Under the front bumper of a toy off-road car goes a bright guard plate. With x rearward from the rear axle and z up from the floor, in mm, the bumper's underside is at z 36 and takes two screws of 2.3 x 6, with heads 4.4 wide, narrowing to 2.9 at the crown, and 1.9 high, at x -198.5, 29 each side of the middle. The bumper's lower lip is at x -204, and the guard must not stand ahead of it. Two other screws, at x -182 and 9.3 each side, have heads of 4.4 and must stay within reach from below. Keep the guard above z 28. The grille over it has seven slots at a pitch of 6.5, which the guard's look should pick up. It meets light knocks from a 0.66 kg toy at 0.9 m/s. 50,000 a year are needed.

The bumper's lip meets most obstacles first, so the guard needs to be tough rather than stiff. I mould it in ABS and paint it silver before it is screwed on, so the black bumper needs no masking.

It is a shallow dish, open upward, about 1.6 mm thick, with its lowest point at z 31.2. The front slopes up to the bumper's lip, so an edge on the floor slides under instead of catching. It ends at x -203.5, where the rim is 0.5 thick. Taken right out to the lip at x -204, the rim would run out to an edge only 0.1 mm thick over its middle 40 mm, which won't mould cleanly and is sharp on a toy. The rear ends at x -186.5, which leaves the bumper's own screws free.

Two 7 mm bosses bear on the bumper at z 36, while the rim stays 0.2 mm short of it. The guard then sits on its screws and doesn't rock on a warped edge. The screw heads sink into 4.9 mm pockets and bear on 0.8 mm of plastic.

The bosses start inside the dish's skin, which leaves the sloping front smooth. If they started level at z 33, a crescent of each would stand up to 1.2 mm out of the slope, which is already at 34.2 ahead of the screws, and could catch an edge. The pockets go up to z 35.2. The heads then end at z 33.3, just inside the slope, which is at 33.2 by the front of their crowns. With pockets up to z 34.6 they would reach z 32.7 and stand 0.5 mm out of it. The deeper pockets leave 0.8 mm of plastic under the heads, which is enough, as it is squeezed flat against the bumper.

Seven grooves, 1.6 mm wide and about 0.5 deep, line up with the grille's slots. They open downward, along the mould's pull.

The part in build123d (millimetres):

```python
"""Skid guard."""

import math
from collections import namedtuple
from build123d import *

THIN = 1.5
DRAFT = 0.8
CLEAR = 2.5
SLOT_PITCH = 6.5
GUARD_SCREW = (-198.5, 29)


def polar(centre, radius, angle):
    return centre[0] + radius * math.cos(math.radians(angle)), centre[1] + radius * math.sin(math.radians(angle))


def bearing(start, end):
    return math.degrees(math.atan2(end[1] - start[1], end[0] - start[0]))


def swung(point, centre, angle):
    """A point turned clockwise about a centre."""
    return polar(centre, math.dist(point, centre), bearing(centre, point) - angle)


SIDE, PLAN, FRONT = "y", "z", "x"  # (x, z) along y; (x, y) along z; (y, z) along x
Disc = namedtuple("Disc", "u v d")


def disc(at, d):
    return Disc(at[0], at[1], d)


def rect(u0, u1, v0, v1, r=0):
    return [(u0, v0, r), (u1, v0, r), (u1, v1, r), (u0, v1, r)]


def tile(at, wide, high, r=0, angle=0):
    """A rectangle about its centre."""
    return [(*swung((at[0] + u, at[1] + v), at, -angle), r) for u, v, _ in rect(-wide / 2, wide / 2, -high / 2, high / 2)]


def flipped(outline, axis=0):
    if isinstance(outline, Disc):
        return outline._replace(**{"uv"[axis]: -outline[axis]})
    return [tuple(-c if k == axis else c for k, c in enumerate(corner)) for corner in reversed(outline)]


def whole(half, axis=0):
    """A symmetric outline from its half; axis is the coordinate that changes its sign."""
    return list(half) + [corner for corner in flipped(half, axis) if corner[axis]]


def twins(points, axis=1):
    return [tuple(c * (sign if k == axis else 1) for k, c in enumerate(point)) for point in points for sign in (1, -1)]


def shifted(outline, du, dv=0):
    return [(u + du, v + dv, *r) for u, v, *r in outline]


def corners(outline):
    """Each corner with the directions of the edges before and after it, and its radius."""
    points = [Vector(*corner[:2]) for corner in outline]
    for k, (point, corner) in enumerate(zip(points, outline)):
        yield point, (point - points[k - 1]).normalized(), (points[(k + 1) % len(points)] - point).normalized(), corner[2] if len(corner) > 2 else 0


def inset(outline, by):
    if isinstance(outline, Disc):
        return outline._replace(d=outline.d - 2 * by)
    hand = math.copysign(1, sum(a[0] * b[1] - a[1] * b[0] for a, b in zip(outline, outline[1:] + outline[:1])))
    moved = []
    for point, before, after, r in corners(outline):
        point += Vector(0, 0, hand).cross(before + after) * by / (1 + before.dot(after))
        moved.append((point.X, point.Y, r and max(r - by * math.copysign(1, hand * before.cross(after).Z), 0.15)))
    return moved


def spot(view, u, v, level):
    return Vector({SIDE: (u, level, v), PLAN: (u, v, level), FRONT: (level, u, v)}[view])


def sketch(view, outline, level):
    """The outline as a closed wire of lines and arcs at that level."""
    if isinstance(outline, Disc):
        return Wire.make_circle(outline.d / 2, Plane(spot(view, outline.u, outline.v, level), z_dir=spot(view, 0, 0, 1)))
    runs = []
    for k, (point, before, after, r) in enumerate(corners(outline)):
        half = math.acos(max(-1, min(1, before.dot(after)))) / 2
        room = 0.49 * min(math.dist(outline[k][:2], outline[j % len(outline)][:2]) for j in (k - 1, k + 1))
        reach = min(r * math.tan(half), room)
        run = [point - before * reach, point + (after - before).normalized() * reach * math.tan(half / 2), point + after * reach] if r else [point]
        runs.append([spot(view, p.X, p.Y, level) for p in run])
    edges = []
    for run, following in zip(runs, runs[1:] + runs[:1]):
        edges += [Edge.make_three_point_arc(*run)] if len(run) == 3 else []
        edges.append(Edge.make_line(run[-1], following[0]))
    return Wire(edges)


def blend(view, *sections, smooth=False):
    """A loft through (level, outline) sections."""
    return Solid.make_loft([sketch(view, outline, level) for level, outline in sections], ruled=not smooth)


def prism(view, outline, start, end, by=None):
    """An extrusion from level start to level end, drawn in there by the draft or by a given amount."""
    by = abs(end - start) * math.tan(math.radians(DRAFT)) if by is None else by
    if by == 0:
        return Solid.extrude(Face(sketch(view, outline, start)), spot(view, 0, 0, end - start))
    if isinstance(outline, Disc):
        return Solid.make_cone(outline.d / 2, outline.d / 2 - by, abs(end - start), Plane(spot(view, outline.u, outline.v, start), z_dir=spot(view, 0, 0, end - start)))
    return blend(view, (start, outline), (end, inset(outline, by)))


def through(view, outline, half=120):
    """A profile that runs right across a piece."""
    return prism(view, outline, -2 * half, 2 * half, 0)


def pocket(view, start, end, *outlines, by=None):
    add([prism(view, outline, start, end, by) for outline in outlines], mode=Mode.SUBTRACT)


def holes(view, start, end, d, *points):
    pocket(view, start, end, *(disc(point, d) for point in points), by=0)


def cut(*solids):
    add(list(solids), mode=Mode.SUBTRACT)


belly = [(-203.5, 36), (-202.5, 34.5), (-197, 31.6, 8), (-186, 31.2), (-186, 36)]
plan = whole([(-203.5, 0), (-203.5, 20), (-201.8, 33, 2), (-186.5, 32, 2)], 1)  # the rim is 0.5 thick in front; further out it would be sharp
with BuildPart() as guard:
    add(prism(PLAN, plan, 35.8, 30) & through(SIDE, [(-204.5, 36.1), *belly[1:4], (-186, 36.1)]))
    cut(prism(PLAN, inset(plan, THIN), 36.2, 30) & through(SIDE, [(-202.5, 36.3), (-196.6, 33.2, 7), (-180, 32.8), (-180, 36.3)]))
    core = through(SIDE, shifted([(-204.5, 36.5), *belly[1:4], (-186, 36.5)], 0.25, 0.5))  # all that lies above the grooves
    for k in range(-3, 4):
        cut(prism(PLAN, tile((-197, k * SLOT_PITCH), 10, 1.6, 0.7), 30, 36) - core)
    add([prism(PLAN, disc(at, 7), 33, 36) & core for at in twins([GUARD_SCREW])])  # bosses, which start inside the skin and leave the slope smooth
    pocket(PLAN, 30, 35.2, *(disc(at, 4.9) for at in twins([GUARD_SCREW])))  # sinks the screws' heads inside the slope
    holes(PLAN, 33, 37, CLEAR, *twins([GUARD_SCREW]))

result = guard.part
```
